Between a plastic hip shell and the wearer's clothes goes a cushion, 8,000 a year, that covers at least 150 × 170 mm, stands up to sweat and rain, and takes about 80 N at its foot when the tool on the shell is proof-loaded. Measured from the shell's outer face, middle line and top corners, the shell is 186 mm wide inside, ends 199 mm down, has a 2 mm wall and a rim 10 mm deep, and bends back by 12° on each side at a line 35 mm from the middle, rounded by an 80 mm radius that starts 27 mm from the middle. From 90 mm down its sides draw in, and inside its foot ends in a front corner 84 mm from the middle, with a 30 mm radius, and a rear one 82 mm from it, with a 44 mm radius. Two ribs 14 mm from the middle reach 9.5 mm behind the face from the top down to 180 mm, with rivet ends between them, and two strap loops, 49 mm to each side and 3 mm down, reach 7 mm behind it and must stay replaceable.

The cushion has to follow a bent shell and clear ribs, rivets and loops. A cut sheet would need several layers, so I let foam rise in a shut mould, which also gives a closed skin against sweat.

The pad fits the shell with 0.2 mm to spare at its sides and foot and ends 21 mm behind the outer face, so it is 19 mm thick. Its back edge has a 7 mm radius where it meets the hip.

A 34 mm wide pocket down the middle takes both ribs and the rivet ends. Two more, open at the top, clear the strap loops, so that a strap can be changed with the pad glued in. Four further pockets lie lower down. All end 13 mm behind the face, 3.5 mm clear of the ribs, and leave 8 mm of foam on the hip. Their sides taper by 2° so that the pad pulls off the mould.

The model, in CadQuery:

```python
"""Guard pad. Moulded foam with a smooth skin. Its pockets clear the shell's ribs and rivets, and let a sling be changed with the pad in place."""

import math
import cadquery as cq

DRAFT = 1
WALL = 2
GUARD_OUTLINE = [(-84, -201, 46), (86, -201, 32), (95, -90, 300), (95, 0, 18), (58, 21, 30), (-58, 21, 30), (-95, 0, 18), (-95, -90, 300)]
GUARD_PAD_OUTLINE = [*GUARD_OUTLINE[:3], (95, -2, 20), (-95, -2, 20), GUARD_OUTLINE[-1]]
GUARD_MIDDLE, GUARD_WING, GUARD_CURVE = 35, 12, 80  # from the middle to the corner where the flats would meet; the wings' angle, and the radius that rounds that corner
GUARD_THICK = 21
GUARD_EDGE = 5
GUARD_PAD_EDGE = 7
GUARD_RIB_AT = 14
GUARD_RIB_FOOT = -180
PAD_POCKETS = [(24, 44, -176, -48), (52, 78, -160, -48), (28, 72, -22, 20)]  # x0, x1, y0, y1; the last clears a sling's loop
PAD_FLOOR = 13  # the pockets end so far behind the guard's face, and leave 8 mm of foam on the hip


def pattern(plane, corners, inset=0):
    """A closed outline round convex, counterclockwise corners (x, y, radius), drawn in by inset."""
    points = [cq.Vector(*corner[:2]) for corner in corners]
    sides = [(b - a).normalized() for a, b in zip(points, points[1:] + points[:1])]
    inward = [cq.Vector(-side.y, side.x) for side in sides]
    turns = []
    for k, (point, corner) in enumerate(zip(points, corners)):
        turn = math.atan2(sides[k - 1].cross(sides[k]).z, sides[k - 1].dot(sides[k]))
        point = point + (inward[k - 1] + inward[k]) * (inset / (1 + math.cos(turn)))
        radius = max(corner[2] - inset, 0) if len(corner) > 2 else 0
        reach = radius * math.tan(turn / 2)
        turns.append((point - sides[k - 1] * reach, point + sides[k] * reach))
    outline = plane.moveTo(turns[0][1].x, turns[0][1].y)
    for start, end in turns[1:] + turns[:1]:
        outline = outline.lineTo(start.x, start.y)
        if (end - start).Length > 1e-6:
            outline = outline.tangentArcPoint((end.x, end.y), relative=False)
    return outline.close()


def behind_guard(depth):
    """All that lies more than depth behind the guard's face."""
    drop = -150 * math.tan(math.radians(GUARD_WING))
    section = [(GUARD_MIDDLE + 150, drop), (GUARD_MIDDLE, 0, GUARD_CURVE), (-GUARD_MIDDLE, 0, GUARD_CURVE), (-GUARD_MIDDLE - 150, drop), (-GUARD_MIDDLE - 150, -150), (GUARD_MIDDLE + 150, -150)]
    return pattern(cq.Workplane("XZ", origin=(0, 100, 0)), section, depth).extrude(400)


def hollow(x0, x1, y0, y1, radius):
    """A drafted pocket with round corners, down to the pad's floor."""
    corners = [(x0, y0, radius), (x1, y0, radius), (x1, y1, radius), (x0, y1, radius)]
    return pattern(cq.Workplane("XY"), corners).extrude(-30, taper=2 * DRAFT).cut(behind_guard(PAD_FLOOR))


def rim_edges(body, way, facing=0.95):
    """The edges round a body's front (1) or back (-1), without the seams between its flats and curves."""
    return (
        body.faces()
        .filter(lambda face: face.normalAt().z * way > facing)
        .edges()
        .filter(lambda edge: abs(edge.Center().x) > 50 or abs(edge.Center().y + 100) > 50)
    )


# a drafted body between two depths behind the guard's face, its front edge rounded
pad = (
    pattern(cq.Workplane("XY", origin=(0, 0, -40)), GUARD_PAD_OUTLINE, WALL + 0.2)
    .extrude(41, taper=DRAFT)
    .intersect(behind_guard(WALL))
)
pad = rim_edges(pad, 1).fillet(GUARD_EDGE - 1).cut(behind_guard(GUARD_THICK))
pad = rim_edges(pad, -1).fillet(GUARD_PAD_EDGE)

pad = pad.cut(hollow(-GUARD_RIB_AT - 3, GUARD_RIB_AT + 3, GUARD_RIB_FOOT - 3, 20, 4))
for x0, x1, y0, y1 in PAD_POCKETS:
    pad = pad.cut(hollow(x0, x1, y0, y1, 6)).cut(hollow(-x1, -x0, y0, y1, 6))

result = pad
```
